One spacer is to do two jobs in a delivery robot, 310 a year in all. In each of four wheels, six hold two 3 mm side plates 68 mm apart on a 110 mm circle, inside free rollers that come to 74 mm from the axle; the wheel carries up to 345 N and sees water. Seven more hold an electronics shelf 68 mm above a 2 mm floor tray, and four of these guide a battery that slides past them. All the plates have 5.5 mm holes and are held with M5 x 12 screws.

Both jobs ask for the same 68 mm between faces, so one turned part covers them. It is 6061 bright bar, 10 mm in diameter, faced to length, with no turning on the outside.

Ten millimetres leaves 2.5 mm of wall round an M5 thread, and an end face that bears on about 40 mm² of plate outside the 5.5 mm hole. In the wheel it reaches to 60 mm from the axle, 14 mm clear of the rollers.

Each end is tapped 12 mm deep. An M5 x 12 screw enters by 9 mm through a wheel plate and by 10 mm through the tray, so it never bottoms. Chamfers of 0.5 mm on both ends, and tumbling afterwards, remove the edges that would scratch the battery's case.

The part in CadQuery (millimetres):

```python
"""Standoff."""

import math
import cadquery as cq

STAR_GAP = 68
STANDOFF_D = 10
PITCH = {3: 0.5, 4: 0.7, 5: 0.8, 6: 1, 8: 1.25}
TAP_DRILL = {3: 2.5, 4: 3.3, 5: 4.2, 6: 5, 8: 6.8}
LEAD_IN = 0.5


def tan(degrees):
    return math.tan(math.radians(degrees))


def turned(profile):
    """A profile of (radius, z) revolved about Z."""
    return cq.Workplane("XZ").polyline(profile).close().revolve(360, (0, 0), (0, 1))


def tapped(size, depth):
    """The room of a blind tapped hole, from z = 0 down: thread, three pitches of core hole, drill point."""
    core, floor = TAP_DRILL[size] / 2, -depth - 3 * PITCH[size]
    return turned([(0, 0), (size / 2, 0), (size / 2, -depth), (core, -depth), (core, floor), (0, floor - core * tan(20))])


def tapped_rod(diameter, length, size, depth):
    """A turned piece that is the same at both ends, each with a tapped hole."""
    hole = tapped(size, depth).translate((0, 0, length / 2))
    return (
        cq.Workplane("XY")
        .circle(diameter / 2)
        .extrude(length / 2, both=True)
        .faces("|Z")
        .edges()
        .chamfer(LEAD_IN)
        .cut(hole)
        .cut(hole.mirror("XY"))
    )


STANDOFF_TAP = (5, 12)

result = tapped_rod(STANDOFF_D, STAR_GAP, *STANDOFF_TAP)
```
